Users lift a third of the vials out of a carousel at once. This is the rack they lift. Datum: carousel axis.
- It lies loose in a ring trough with a flat floor, between radii 85.5 and 133 mm. Ribs 14 mm wide, centred at 30° and 150°, bound it. The trough's outer wall is 16.5 mm high, its inner wall 19 mm, the ribs 13.5 mm.
- Over each rib, 28.5 mm above the floor, runs an arm of the carousel's spider, up to 11 mm wide. The rack must lift out past the arms.
- It must not shift when the carousel starts and stops at 120°/s.
- Vials: 11.6 mm across, 32 mm high, caps 12.4 mm across. At least 34 samples and one wash vial.
- A needle can stop at any radius from 97 mm outward, at any angle.
- A foot 11 mm across, centred on the needle, presses on the cap with 4 N and must touch no neighbour. Raised, it hangs 50 mm above the trough's floor.
- Height at most 17 mm, so that caps stay easy to grip.
- Solvent drips; frequent handling.
- 2,400 racks a year.

The rack is not fastened: the ribs take it along when the carousel starts and stops. In aluminium it comes to about 0.22 kg. Outline and pockets are milled in one set-up, and black anodising protects it from handling and drips.

Three rows at radii 125, 112 and 99 all lie within the needle's reach. Thirteen columns at 8°, shifted by half a step from row to row, give 39 places. Two finger grips take four of them in the inner row, which leaves 35 samples for the 34 asked; a wash pocket follows at the end of the outer row. The tightest pitch, in the inner row, is 2 × 99 × sin 4° = 13.8 mm. Foot and neighbouring cap need 5.5 + 6.2 = 11.7, so they stay apart, and 1.6 mm of metal remains between pockets.

Pockets of 12.2 take the vials freely. They are 12.5 deep in a height of 15, which leaves a 2.5 floor and most of the vial to grip. The outside has 0.3 of play to trough and ribs, the inside 1.5, so the rack drops in easily.

The outside gives no hold to lift it by: its top lies 1.5 below the trough's outer rim, only 1.5 of its ends shows above the ribs, and the vials are loose in it. Posts would have to stand above the caps, far over the 17 allowed. So two finger grips, 28 across at radius 90, at 73° and 105°, go right through the rack and open to its inner edge. Thumb and finger pinch the 2 × 90 × sin 16° - 28 = 21.6 of rack between them. With full vials it weighs about 0.4 kg, or 4 N; at a friction of 0.3 a pinch of 4 / (2 × 0.3) = 7 N carries it. But the weight hangs about 95 - 90 × cos 16° = 8.5 outside the pinch, and tips the outer edge down with 4 × 8.5 = 34 N mm. Fingertips that touch over 10 across, with a mean arm of 3.3, hold this with 34 / (2 × 0.3 × 3.3) = 17 N, and both together with √(7² + 17²) = 18 N, which a hand can give. The grips' round walls let the fingers slide toward the inner edge, so a printed rack, loaded to 0.4 kg, must show that it hangs firmly.

Each grip has 28 along the ring and, from the trough's inner wall to its back, 90 + 14 - 85.5 = 18.5 across it, which lets a fingertip in. Whether a broad thumb in a glove gets in too, a printed rack must show. The nearest caps stand 21.7 - 14 - 6.2 = 1.5 outside the grips, and at least 1.6 of metal remains to the pockets. The model leaves the grips' edges sharp, also the four corners at the inner edge, where thumb and finger press; they must be broken by 0.5 before anodising.

The model, in CadQuery:

```python
"""Segment."""

import math
import cadquery as cq

SEGMENTS = 3
SEGMENT_TURN = 30
TROUGH_R, SEGMENT_H, RIB_T, SEGMENT_EASE = (85.5, 133), 15, 14, 1.5  # the ribs are wider than the spider's arms, so a segment lifts past these
ROWS, COLUMNS, COLUMN_STEP, FIRST_POCKET, WASH_POCKET = (125, 112, 99), 13, 8, 7, 112
POCKET_D, POCKET_DEPTH = 12.2, 12.5  # for 11.6 x 32 vials
GRIP_D, GRIP_R, GRIP_TURNS = 28, 90, (73, 105)  # for thumb and finger, open to the inner edge


def polar(r, degrees):
    return r * math.cos(math.radians(degrees)), r * math.sin(math.radians(degrees))


ARMS = [360 / SEGMENTS * k for k in range(SEGMENTS)]
GRIPS = [polar(GRIP_R, turn) for turn in GRIP_TURNS]


def pockets():
    """All places but those that the grips take, and the wash pocket."""
    spots = [polar(r, SEGMENT_TURN + FIRST_POCKET + COLUMN_STEP * (column + row / 2)) for row, r in enumerate(ROWS) for column in range(COLUMNS)]
    spots = [spot for spot in spots if all(math.dist(spot, grip) > (GRIP_D + POCKET_D) / 2 for grip in GRIPS)]
    return spots + [polar(ROWS[0], SEGMENT_TURN + WASH_POCKET)]


# the space between two ribs, with its sides clear of them
half_turn = ARMS[1] / 2
apex = polar((RIB_T / 2 + 0.3) / math.sin(math.radians(half_turn)), SEGMENT_TURN + half_turn)
wedge = (
    cq.Workplane("XY")
    .polyline([(0, 0), polar(300, SEGMENT_TURN), polar(300, SEGMENT_TURN + ARMS[1])])
    .close()
    .extrude(SEGMENT_H)
    .translate((*apex, 0))
)

segment = (
    cq.Workplane("XY")
    .circle(TROUGH_R[1] - 0.3)
    .circle(TROUGH_R[0] + SEGMENT_EASE)
    .extrude(SEGMENT_H)
    .intersect(wedge)
    .edges("|Z")
    .fillet(2)
    .faces(">Z")
    .workplane(origin=(0, 0, 0))
    .pushPoints(pockets())
    .hole(POCKET_D, POCKET_DEPTH)
    .pushPoints(GRIPS)
    .hole(GRIP_D)
)

result = segment
```
